We need the lid of a mobile robot's body, which also carries the frame above and a load bay behind it. One a year, indoors.

Datum: middle of the wheel axle; x left, y rearward, in mm.
- Below: posts with M5 threads at (±146.5, −32) and (±146.5, 175.5); spacers with M4 threads at (±32, −124) and (±110, −82). The body is 319 wide and runs from y −160 to 187.
- Above: two frame rails, 30 wide, lie flat at x ±137 from y −52 to 216. Their M5 feet bolt through at (±167, 5) and (±167, 196).
- A converter takes M4 screws at (−2, 98) and (106, 98); nobody can reach under it.
- A 22 mm stop button at (−68, 320) and a grommet for a 26 mm hole at (−40, 105).

The frame weighs 130 N and stands over the posts. The bay, at least 120 deep behind the rails, takes 200 N up to its rear edge.

The rails lie over the post screws, so those heads must be flush. An M5 countersink is 3.1 mm deep; in 5 mm plate that leaves 1.9 mm under the head, while 3 mm plate would be cut through. The same 5 mm gives the converter's M4 threads seven turns, so they need no nuts.

The bay overhangs the rear posts by 174.5 mm. With 200 N at the edge, the section there, about 360 mm wide after the countersinks, sees 200 x 174.5/1,500 = 23 MPa. That is low for 6061-T6.

I laser-cut the outline from flat plate, then countersink and tap in a jig. The plate is 384 mm wide and 516 mm long. It covers the body with 6 mm to spare in front, and the bay is 134 mm deep. The corners are rounded, since people walk past them. The stop button gets a 22.4 mm hole. Two slots of 40 x 8 mm lie near the sides and two of 32 x 8 mm near the rear edge.

The model, in OpenSCAD:

```openscad
// Deck. x and y are the brief's; z = 0 is the plate's underside, 154 above the axle.

$fn = 96;
eps = 0.01;
arc_steps = 48;                                  // facets per outline corner

BOTH = [1, -1];
CLEAR = [[2, 2.4], [3, 3.4], [4, 4.5], [5, 5.5], [6, 6.6], [8, 9.0]];

// A whole outline from its half at +x.
function mirrored(half) = concat(half, [for (i = [len(half) - 1 : -1 : 0]) [-half[i][0], half[i][1], half[i][2]]]);

half_w = 158;
rear_y = 187;
wall_t = 1.5;
inner_w = half_w - wall_t;
deck_t = 5;
deck_outline = mirrored([[78, -166, 200], [192, -72, 90], [192, 170, 400], [180, 288, 30], [112, 350, 50]]);
deck_slot = [173, 105];
deck_slot_size = [40, 8];
rear_slot = [100, 334];
rear_slot_size = [32, 8];
stop_at = [-68, 320];                            // emergency stop on the rear deck
stop_d = 22;
grommet_at = [-40, 105];
grommet_hole = 26;
post_w = 20;                                     // posts inside the walls
post_x = inner_w - post_w / 2;
post_ys = [-32, rear_y - wall_t - post_w / 2];
post_spots = [for (y = post_ys, s = BOTH) [s * post_x, y]];
spacer_spots = [for (p = [[32, -124], [110, -82]], s = BOTH) [s * p[0], p[1]]];  // set back to clear the sonars
rail_w = 30;
rail_x = 137;
angle_ys = [5, 196];
angle_hole = rail_w / 2;
angle_foot_spots = [for (y = angle_ys, s = BOTH) [s * (rail_x + rail_w / 2 + angle_hole), y]];
converter_at = [52, 98];
converter_feet = [for (s = BOTH) [converter_at[0] + s * 54, converter_at[1]]];

function xy(p) = [p[0], p[1]];
function unit(v) = v / norm(v);

// The arc that rounds corner p, between its neighbours a and b, counterclockwise.
function corner(a, p, b) =
    let (
        r = p[2],
        u = unit(xy(a) - xy(p)),
        v = unit(xy(b) - xy(p)),
        half = acos(u * v) / 2,
        centre = xy(p) + unit(u + v) * r / sin(half),
        start = atan2(u[0], -u[1]),
        turn = 180 - 2 * half
    )
    [for (i = [0 : arc_steps])
        let (t = start + turn * i / arc_steps)
        centre + r * [cos(t), sin(t)]];

// A convex polygon of [a, b, corner radius].
module outline(points) {
    n = len(points);
    polygon([for (i = [0 : n - 1]) each corner(points[(i + n - 1) % n], points[i], points[(i + 1) % n])]);
}

module slot(size) {
    hull()
        for (s = BOTH)
            translate([s * (size[0] - size[1]) / 2, 0])
                circle(d = size[1]);
}

module drilled(spots, d) {
    for (p = spots)
        translate([p[0], p[1], -eps])
            cylinder(d = d, h = deck_t + 2 * eps);
}

module countersunk(spots, d) {
    drilled(spots, lookup(d, CLEAR));
    for (p = spots)
        translate([p[0], p[1], deck_t - 0.62 * d])
            cylinder(r1 = d / 2, r2 = 1.12 * d + eps, h = 0.62 * d + eps);
}

difference() {
    linear_extrude(deck_t)
        difference() {
            outline(deck_outline);
            for (s = BOTH) {
                translate([s * deck_slot[0], deck_slot[1]])
                    rotate(90)
                        slot(deck_slot_size);
                translate([s * rear_slot[0], rear_slot[1]])
                    slot(rear_slot_size);
            }
            translate(grommet_at)
                circle(d = grommet_hole);
            translate(stop_at)
                circle(r = stop_d / 2 + 0.2);
        }
    countersunk(post_spots, 5);
    countersunk(spacer_spots, 4);
    drilled(angle_foot_spots, lookup(5, CLEAR));
    drilled(converter_feet, 4);
}
```
